One piece must separate the poles of a two-pole 63 A, 230 V breaker, closing the first and carrying the second. Datum: the breaker's middle at deck level; x toward the supply cables, y off the deck, z across.

- Outer shells meet it at z = ±9 mm, the poles' mid-planes. Round the rivet at (32, 10.5) the -9 shell has a spigot, 5 x 4 mm, and the +9 shell a 5.2 mm socket, 4.3 deep. Live copper passes at x = 27.65.
- Other 3 mm rivet: (-18, 10.5).
- Two 2.9 mm screws of the breaker's end plate, at (±19.7, 60.5), pass through this piece and tie it to both outer shells.
- Each pole: 2 x 14 mm pivot pin at (5, 48), 5.6 mm toggle hub at (-9, 60.5).
- A 3 mm trip pin crosses between poles, sweeping from 38° to 1° below x, 6.95 mm from the pivot.
- Terminal shrouds slide on from both ends. Their roofs, underside y = 46.4, have windows at x = ±23.6 to ±24.9, 5.4 wide.
- The 1.5 mm deck has 3.2 mm holes at x = ±27, reached only from below.

60,000 a year.

Two poles need a wall between them and seats on both sides of it, so I make two trays back to back on a 3 mm web. Glass-filled V0 nylon insulates, is stiff and doesn't feed a flame. It is moulded along the pins, so the pockets of both trays open with the mould.

- **Trip pin:** a curved slot 3.6 mm wide leaves 0.3 mm on each side of the pin.
- **Deck:** blind bosses with 2.45 mm pilots, 8.8 mm deep, take 2.9 x 9.5 mm tapping screws from below. These reach 8 mm in, and 1.2 mm of plastic closes each boss toward the live parts. The pilots lie across the mould's pull and need a slide.
- **Supply rivet:** a 5 mm spigot, 4 mm long, on one side and a socket on the other. They lengthen the seam path from live copper to rivet from 2.85 to about 6.7 mm.
- **Shrouds:** barbs 5 mm wide, sloped outward to let the shroud on and square behind to hold it.

The part in CadQuery (millimetres):

```python
"""Partition. Closes the first pole and carries the second."""

from math import acos, atan2, cos, degrees, radians, sin, tan
import cadquery as cq

DRAFT = 0.5
RAIL_W = 35
RAIL_H = 5
SWING = 68
SENSE_X = 7
SENSE_NOTCH = 1.4
POLE = 18
END, SHOULDER, NOSE, NOSE_TOP, FOOT, KNEE = 39.5, 42.5, 22.5, 64.5, 37, 14.7
TERMINAL = 33.5
RIVETS, PLATE_SCREWS = [(-18, 10.5), (32, 10.5)], [(-19.7, 60.5), (19.7, 60.5)]
RIVET_D = 3
SCREW_BOSS = 5.4
SLEEVE_D, SLEEVE_L, SLEEVE_BOSS = 5, 4, 7  # spigot across the seam, between the supply tongue and its rivet
TOGGLE = cq.Vector(-9, 60.5)
FLOOR, LOW, PAD = 7.5, 4.7, 6.1  # inside of the shell, tops of its ribs
FOOT_SCREW = 27
COPPER = 1.5
TONGUE_Y = 26.45
TONGUE_W = 7.5
CAGE_T = 1.5
CAGE_Y = (18.25, 28.05)
COIL_X = -6.4
WIRE = 3.2
YOKE_T = 1
YOKE_Y = 49.8
TIP = (1, 4, 5)
CHUTE_X = -7
CHUTE_L = 13
BIMETAL = (1.5, 43, 6)
BIMETAL_X = 20
LOOP_W = 5.4
ADJUST_Y = 14.3
PIVOT_L, BOSS_Z = 14, 5.2
PIVOT = cq.Vector(5, 48)  # pin of rocker, contact and latch; the next sizes count from it, as the contacts touch
EYE = cq.Vector(1.1, 7.4)
TRIP = cq.Vector(6, -3.5)
TRIP_D = (2.4, 3)
TRIP_TURN = 10
LUG = 8
ROCKER_Z = (-3.1, -1.1)
CRANK = 5.5
CRANK_OFF = 42
LINK = 11.4
RESET = 9  # in the last degrees toward off the link lifts the pawl over the latch
RETURN_END = (14.4, 53.3, -5.3)  # the return spring's seat in the shell


def polar(radius, angle):
    return cq.Vector(radius * cos(radians(angle)), radius * sin(radians(angle)))


def heading(vector):
    return degrees(atan2(vector.y, vector.x))


def turned(vector, angle):
    return polar(vector.Length, heading(vector) + angle)


def knee(a, reach_a, b, reach_b):
    """The point at these distances from a and b, on the left of the way from a to b."""
    span = (b - a).Length
    return a + polar(reach_a, heading(b - a) + degrees(acos((reach_a**2 + span**2 - reach_b**2) / (2 * reach_a * span))))


def crank_pin(throw):
    return TOGGLE + polar(CRANK, CRANK_OFF - throw)


def rocker_turn(throw):
    """The latched rocker's angle from the touch of the contacts, with the toggle thrown so far from off."""
    return heading(knee(crank_pin(throw), LINK, PIVOT, EYE.Length) - PIVOT) - heading(EYE)


def on_rocker(x, y):
    return PIVOT + turned(cq.Vector(x, y), OPEN)


OPEN, WIPE = rocker_turn(RESET), -min(map(rocker_turn, range(RESET, SWING)))  # the play of the pins takes 3 degrees of the wipe
TONGUE_X = BIMETAL_X + BIMETAL[0] / 2 + COPPER / 2
LOOP_X = TONGUE_X + LOOP_W
FIXED_X = COIL_X + WIRE / 2  # back of the fixed contact
FACE_X = FIXED_X + COPPER + TIP[0]  # where the contacts meet


def rects(*bounds):
    """A sketch of rectangles, each given by x0, x1, y0, y1."""
    sketch = cq.Sketch()
    for x0, x1, y0, y1 in bounds:
        sketch = sketch.push([((x0 + x1) / 2, (y0 + y1) / 2)]).rect(abs(x1 - x0), abs(y1 - y0)).reset()
    return sketch


def outline(*points):
    """A closed polygon through the points, counterclockwise."""
    return cq.Wire.makePolygon([cq.Vector(p) for p in points], close=True)


def box(x0, x1, y0, y1, z0, z1):
    middle = ((x0 + x1) / 2, (y0 + y1) / 2, (z0 + z1) / 2)
    return cq.Workplane("XY", origin=middle).box(abs(x1 - x0), abs(y1 - y0), abs(z1 - z0))


def rods(d, z0, z1, *centres):
    return cq.Workplane("XY", origin=(0, 0, z0)).pushPoints(centres).circle(d / 2).extrude(z1 - z0)


def cones(d, z, height, taper, *centres):
    """Drafted round tools of diameter d at z, up or down."""
    far = d / 2 - abs(height) * tan(radians(taper))
    return cq.Workplane("XY").newObject([
        cq.Solid.makeCone(d / 2, far, abs(height), cq.Vector(x, y, z), cq.Vector(0, 0, height)) for x, y in centres])


def raised(sketch, z, height, taper=0):
    """The sketch extruded upward from z."""
    return cq.Workplane("XY", origin=(0, 0, z)).placeSketch(sketch.clean()).extrude(height, taper=taper)


def pocket(sketch, z, height, taper=DRAFT):
    """A drafted tool from z, up or down, with sharp corners all the way."""
    solids = []
    for face in sketch.clean():
        near = face.outerWire()
        far = near.offset2D(-abs(height) * tan(radians(taper)), "intersection")[0]
        solids.append(cq.Solid.makeLoft([
            near.moved(cq.Location(cq.Vector(0, 0, z))),
            far.moved(cq.Location(cq.Vector(0, 0, z + height)))]))
    return cq.Workplane("XY").newObject(solids)


def half_pole():
    """The outer shape of half a pole, its middle at the top."""
    rail = RAIL_W / 2 + 0.2  # DIN foot: recess 35.4, a fixed hook and a sprung catch
    profile = (
        cq.Sketch()
        .face(outline(
            (-FOOT, 0), (-19.8, 0), (-rail, 3.3), (-rail, RAIL_H), (rail, RAIL_H), (rail, 3.2), (15.7, 3.2), (15.7, 1.8), (17.5, 0),
            (FOOT, 0), (END, KNEE), (END, SHOULDER), (NOSE, SHOULDER), (NOSE, NOSE_TOP), (-NOSE, NOSE_TOP),
            (-NOSE, SHOULDER), (-END, SHOULDER), (-END, KNEE)))
        .push([TOGGLE]).circle(17.6 / 2).reset()
    )
    return raised(profile, -POLE / 2, POLE / 2, DRAFT)


def half_shell(lap=False):
    """Half a pole's shell with the seats of all its parts."""
    wall, sill, lintel = POLE / 2 - FLOOR, CAGE_Y[0] + CAGE_T / 2, TONGUE_Y - COPPER / 2
    barrier = FACE_X + 0.05, FACE_X + 1.4, 44.4, YOKE_Y + 1.3  # between yoke and moving contact
    end, shoulder, nose, top = END - wall, SHOULDER - wall, NOSE - wall, NOSE_TOP - wall
    cavity = (
        cq.Sketch()
        .face(outline(
            (-35.8, 1.2), (-20.6, 1.2), (-19, 3.7), (-19, 6.3), (19, 6.3), (19, 1.2), (35.8, 1.2), (end, KNEE), (end, shoulder),
            (nose, shoulder), (nose, top), (-nose, top), (-nose, shoulder), (-end, shoulder), (-end, KNEE)))
        .push([TOGGLE]).circle(15 / 2).reset()
    )
    shell = half_pole().cut(pocket(cavity, 0, -FLOOR))

    ribs = (
        rects(
            *[(x * 27.7, x * 29.1, sill - 2.9, shoulder + 0.5) for x in (-1, 1)],  # terminal chambers
            *[(x * 27.7, x * (end + 0.5), sill - 3.1, sill - CAGE_T - 0.05) for x in (-1, 1)],
            *[(x - 2.6, x + 2.6, y, top + 0.5) for x, y in PLATE_SCREWS],
            (FIXED_X - 1.4, FIXED_X - 0.05, 27.8, 31),  # backs the fixed contact
            (LOOP_X - 2.2, LOOP_X - 0.8, 18, 23),  # hold the supply tongue
            (LOOP_X + 0.8, LOOP_X + 3.4, 8.5, 12),
            (-37, -35, 3.55, 8.5),  # channel of the rail catch
            (-37, -18, 7.3, 8.5),
            (-18.95, -16.5, 5.8, 9),
        )
        .push(RIVETS[:1]).circle(5.6 / 2).reset()
        .push(RIVETS[1:]).circle(SLEEVE_BOSS / 2).reset()
        .push(PLATE_SCREWS).circle(SCREW_BOSS / 2).reset()
    )
    shell = shell.union(raised(ribs, -FLOOR, FLOOR, DRAFT))
    low_ribs = rects((-15, -7, YOKE_Y + YOKE_T / 2 + 0.05, YOKE_Y + 1.8), barrier)  # yoke
    shell = shell.union(raised(low_ribs, -FLOOR, FLOOR - LOW))
    shell = shell.union(rods(5, -FLOOR, -BOSS_Z, PIVOT))
    pads = (
        rects(
            (-12, -10, 46, YOKE_Y + 1),
            # guides of the cages, stops of the arc chute
            *[(x * TERMINAL - 1, x * TERMINAL + 1, 19.5, shoulder + 0.5) for x in (-1, 1)],
            *[(CHUTE_X + x * (CHUTE_L / 2 + 0.1), CHUTE_X + x * (CHUTE_L / 2 + 1.3), 12, 23) for x in (-1, 1)],
            (CHUTE_X - 4, CHUTE_X + 4, 24.9, 27),
            (CHUTE_X - 4, CHUTE_X + 4, 6, 8.1),
        )
        .push(RIVETS).circle(8 / 2).reset()
    )
    shell = shell.union(raised(pads, -FLOOR, FLOOR - PAD))

    if lap:  # the half that is loaded overlaps the seam above the rail and at the rivets
        spigot = cq.Sketch().push(RIVETS[1:]).circle(SLEEVE_D / 2).reset()
        shell = shell.union(raised(spigot, 0, SLEEVE_L, DRAFT))
        backing = rects((-17, LOOP_X, 5.8, 7.25), (-17, -14.05, 5.8, 14.5))
        shell = shell.union(raised(backing, -FLOOR, FLOOR, DRAFT))
        lip = rects((-14.95, LOOP_X - 0.3, 6.4, 7.18), (-14.95, -14.12, 6.4, 14.4))
        shell = shell.union(raised(lip, 0, 3))
        shell = shell.union(raised(rects(barrier), -LOW, 2 * LOW - 0.2, DRAFT))
        x, y, _ = RETURN_END  # channel of the return spring
        low, high = (on_rocker(LUG + 1.8, v) for v in (-11.5, -9.5))  # open stop of the rocker
        seats = rects(
            (x - 5.8, x + 1.4, y - 3.6, y - 2.4),
            (x, x + 1.4, y - 3.6, y + 3.4),
            (x - 5.8, x + 1.4, y + 2.2, y + 3.4),
        ).face(outline(low, (nose + 0.5, low.y), (nose + 0.5, high.y), high))
        shell = shell.union(raised(seats, -FLOOR, FLOOR + ROCKER_Z[0] - 0.2, DRAFT))
    else:
        shell = shell.cut(cones(SLEEVE_D + 0.2, 0, -SLEEVE_L - 0.3, DRAFT, RIVETS[1]))

    # Openings: cable mouths, tongues, screws, toggle, catch, vent and sensing wire
    for x in (-1, 1):
        mouth = (
            cq.Workplane("YZ", origin=(x * END, (sill + lintel) / 2, 0))
            .rect(lintel - sill + 2.4, 10.8)
            .workplane(offset=-x * 1.2)
            .rect(lintel - sill, 8.4)
            .loft()
        )
        shell = shell.cut(mouth)
        shell = shell.cut(box(x * (end - 0.05), x * END, sill, lintel, -4.2, 1))
        shell = shell.cut(box(x * 27, x * 29.2, TONGUE_Y - 0.8, TONGUE_Y + 0.8, -TONGUE_W / 2 - 0.1, 1))
        # the screw's head lies captive under the shoulder, out of a finger's reach
        shell = shell.cut(cq.Workplane("XZ", origin=(x * TERMINAL, shoulder, 0)).circle(9.8 / 2).extrude(4))
        shell = shell.cut(cq.Workplane("XZ", origin=(x * TERMINAL, SHOULDER, 0)).circle(3.1).extrude(3.4 / 2, both=True))
    shell = shell.cut(box(LOOP_X, 29.2, lintel - 1.2, lintel, -TONGUE_W / 2 - 0.1, 1))
    # for the key of the adjusting screw
    shell = shell.cut(cq.Workplane("YZ", origin=(END, ADJUST_Y, 0)).circle(0.9).extrude(10, both=True))
    slots = (
        cq.Sketch()
        .face(outline(*[TOGGLE + turned(cq.Vector(x, y), -x / 2 * SWING / 2) for x, y in ((-2, 12), (-2, 0), (2, 0), (2, 12))]))
        .face(outline((-END, 1.2), (-35, 1.2), (-35, 3.55), (-END, 3.55)))
        .face(outline((-21, 1.2), (-15, 1.2), (-15, 3.55), (-21, 3.55)))
        .face(outline((-END, 9), (-36, 9), (-36, 12), (-END, 12)))
    )
    shell = shell.cut(pocket(slots, -LOW, LOW, -DRAFT))
    shell = shell.cut(box(SENSE_X - SENSE_NOTCH / 2, SENSE_X + SENSE_NOTCH / 2, 4, 8, -SENSE_NOTCH / 2, 4))
    shell = shell.cut(rods(5.7, -POLE, 0, TOGGLE))
    shell = shell.cut(cones(RIVET_D + 0.1, -POLE / 2, POLE / 2 + SLEEVE_L, -DRAFT, *RIVETS))
    # the end plate's screws run through all three shells and tie the nose
    shell = shell.cut(cones(3.1, -POLE / 2, POLE / 2 + SLEEVE_L, -DRAFT, *PLATE_SCREWS))
    return shell.cut(rods(2.05, -PIVOT_L / 2 - 0.1, 0, PIVOT))


partition = (
    half_shell().mirror("XY").translate((0, 0, -POLE / 2))
    .union(half_shell(lap=True).translate((0, 0, POLE / 2)))
)

# way of the trip pin
reach, half = TRIP.Length, (TRIP_D[1] + 0.6) / 2
first, last = heading(TRIP) - WIPE - 2, heading(TRIP) + OPEN + TRIP_TURN
start = polar(reach + half, first)
trip_way = (
    cq.Workplane("XY", origin=PIVOT.toTuple())
    .moveTo(start.x, start.y)
    .threePointArc(polar(reach + half, (first + last) / 2), polar(reach + half, last))
    .threePointArc(polar(reach, last) + polar(half, last + 90), polar(reach - half, last))
    .threePointArc(polar(reach - half, (first + last) / 2), polar(reach - half, first))
    .threePointArc(polar(reach, first) + polar(half, first - 90), start)
    .close()
    .extrude(1.5, both=True)
)
partition = partition.cut(trip_way)

# barbs for the shrouds
for x in (-1, 1):
    barb = (
        cq.Workplane("XY")
        .polyline([(x * u, v) for u, v in (
            (22, 42), (24.8, 42), (24.8, 46.3), (24, 47.2), (23.7, 47.2), (23.7, 46.3), (22, 46.3))])
        .close()
        .extrude(2.5, both=True)
    )
    partition = partition.union(barb)

feet = [(0, x) for x in (-FOOT_SCREW, FOOT_SCREW)]
# blind bosses of the foot screws
partition = partition.union(cq.Workplane("ZX", origin=(0, 0.5, 0)).pushPoints(feet).circle(6.2 / 2).extrude(9.5))
partition = partition.cut(cq.Workplane("ZX").pushPoints(feet).circle(2.45 / 2).extrude(8.8, taper=DRAFT))

result = partition
```
